- Sets the heat of a laboratory heater, by hand and often in gloves.
- Shaft: 6 mm, with a flat that leaves 4.5 mm over its last 9 mm. Its end stands 17 mm above the panel.
- Round the shaft, a bush 10 mm across rises 5 mm above the panel, with a nut 14 mm across flats and 2 mm thick.
- The pointer must stand 60° clockwise from the direction that the shaft's flat faces, seen from the front.
- It turns 300° between stops and takes up to 0.15 N·m.
- The panel's scale begins 16 mm from the shaft's axis and ends at 21.5 mm.
- It pushes on and must not work loose or rub on the panel.
- Room temperature to 70 °C; wiped with ethanol. 1,500 a year.

A gloved hand wants something to pinch, so a bar, 8 mm wide at its top, stands across a round skirt, 22 mm high in all. The skirt is 35 mm across: it covers the start of the scale and leaves the rest in view. A groove along one half of the bar is the pointer.

I mould it in ABS with a 2 mm wall, hollow from below, and 6° of draft outside. The hollow clears the nut. The hub starts 5 mm up inside; with the knob 1 mm off the panel, that passes the bush's end by 1 mm.

The D-shaped bore is turned 60° from the pointer, so it goes on only one way. It is loose on the shaft except for four small ribs: two on the flat and two opposite, 135° to either side of the way the flat faces. They interfere by 0.2 mm across the shaft and are crushed as it goes in, which takes up the tolerances of both parts.

The second two must stand evenly about the middle of the back. With both 60° further anticlockwise, seen from the front, one would still be near the middle, but the other would press on the shaft's side with nothing against it, so the knob could sit 0.1 mm off centre and its grip would be in doubt.

The part in FreeCAD (millimetres):

```python
"""Knob. Its lower edge is at z = 0, 1 mm above the panel; the pointer lies toward +y."""

import math

import FreeCAD as App
import Part
from FreeCAD import Vector

WALL = 2.5
FASCIA_T = 0.5
KNOB_D, KNOB_DRAFT, KNOB_H, KNOB_SKIRT, BAR_W, BAR_BLEND, KNOB_LIFT = 35, 6, 22, 10, 8, 6, 1
KNOB_WALL, HUB_D, HUB_Z = 2, 9.5, 5
KNOB_TURN = 300
SHAFT_D, SHAFT_FLAT, SHAFT_L, FLAT_L, KNOB_GRIP = 6, 4.5, 20, 9, 0.2  # 6 mm D shaft
FLAT_TURN = KNOB_TURN / 2 - 90  # from the pointer to the flat, which at mid travel faces left
PANEL_T = FASCIA_T + WALL


def knob_form(inset):
    radius, height = KNOB_D / 2 - inset, KNOB_H - inset
    form = Part.makeCone(radius, radius - height * math.tan(math.radians(KNOB_DRAFT)), height)

    points = [Vector(x, -KNOB_D, z) for x, z in (
        (KNOB_D, KNOB_SKIRT - 2), (BAR_W / 2 + 2, KNOB_SKIRT + 1), (BAR_W / 2 - 1, KNOB_H + 5), (KNOB_D, KNOB_H + 5))]
    # move the scoop's floor and wall out by the inset
    floor = (points[0] - points[1]).normalize()
    wall = (points[2] - points[1]).normalize()
    shift = (floor + wall) * (-inset / floor.cross(wall).Length)
    points = [p + shift for p in points]
    scoop = Part.Face(Part.makePolygon(points + points[:1])).extrude(Vector(0, 2 * KNOB_D, 0))
    corner = points[1] + Vector(0, KNOB_D, 0)
    scoop = scoop.makeFillet(BAR_BLEND + inset, [e for e in scoop.Edges if (e.CenterOfMass - corner).Length < 0.01])
    form = form.cut([scoop, scoop.mirror(Vector(0, 0, 0), Vector(1, 0, 0))]).removeSplitter()

    if not inset:
        side = [f for f in form.Faces if isinstance(f.Surface, Part.Cone)][0]
        form = form.makeFillet(1, [e for e in side.Edges if e.CenterOfMass.z > KNOB_SKIRT - 1]
                               + [e for e in form.Edges
                                  if isinstance(e.Curve, Part.Line) and abs(e.CenterOfMass.z - KNOB_H) < 0.01])
        # pointer
        form = form.cut(Part.makeBox(0.8, KNOB_D / 2, 0.4, Vector(-0.4, 0, KNOB_H - 0.4)))
    return form


def knob_hollow():
    """The room inside the knob, round its hub and in the hub's D bore, whose four ribs are crushed by the shaft"""
    r, rib, shaft_end = SHAFT_D / 2, 0.5, SHAFT_L - PANEL_T - KNOB_LIFT
    back = rib - KNOB_GRIP / 2
    axis = Vector(0, 0, 1)

    hollow = knob_form(KNOB_WALL)
    hollow = hollow.cut(Part.makeCone(HUB_D / 2, HUB_D / 2 + 0.4, KNOB_H, Vector(0, 0, HUB_Z)))
    entry = Part.makeCone(r + 0.4, r + 0.2, shaft_end - FLAT_L + 1)

    # D bore with a draft of 0.6 degrees, on its flat too
    bore = Part.makeCone(r + 0.25, r + 0.25 - shaft_end * math.tan(math.radians(0.6)), shaft_end)
    flat_y = SHAFT_FLAT + 0.25 - r
    flat = Part.makeBox(2 * SHAFT_D, SHAFT_D, SHAFT_L, Vector(-SHAFT_D, flat_y, -1))
    flat.rotate(Vector(0, flat_y, 0), Vector(1, 0, 0), 0.6)
    bore = bore.cut(flat)
    bore.rotate(Vector(0, 0, 0), axis, FLAT_TURN)
    hollow = hollow.multiFuse([entry, bore]).removeSplitter()

    places = [(side * r / 2, SHAFT_FLAT - r + back) for side in (-1, 1)]
    places += [((r + back) * math.cos(math.radians(a)), (r + back) * math.sin(math.radians(a)))
               for a in (225, 315)]  # 135 degrees to either side of the way the flat faces
    ribs = []
    for x, y in places:
        cylinder = Part.makeCylinder(rib, FLAT_L - 1, Vector(x, y, shaft_end - FLAT_L + 1))
        cylinder.rotate(Vector(0, 0, 0), axis, FLAT_TURN)
        ribs.append(cylinder)
    hollow = hollow.cut(ribs)
    return hollow.fuse(Part.makeCone(1.45, 1.2, KNOB_H - KNOB_WALL)).removeSplitter()


knob = knob_form(0).cut(knob_hollow()).removeSplitter()

result = knob
Part.show(result)
```
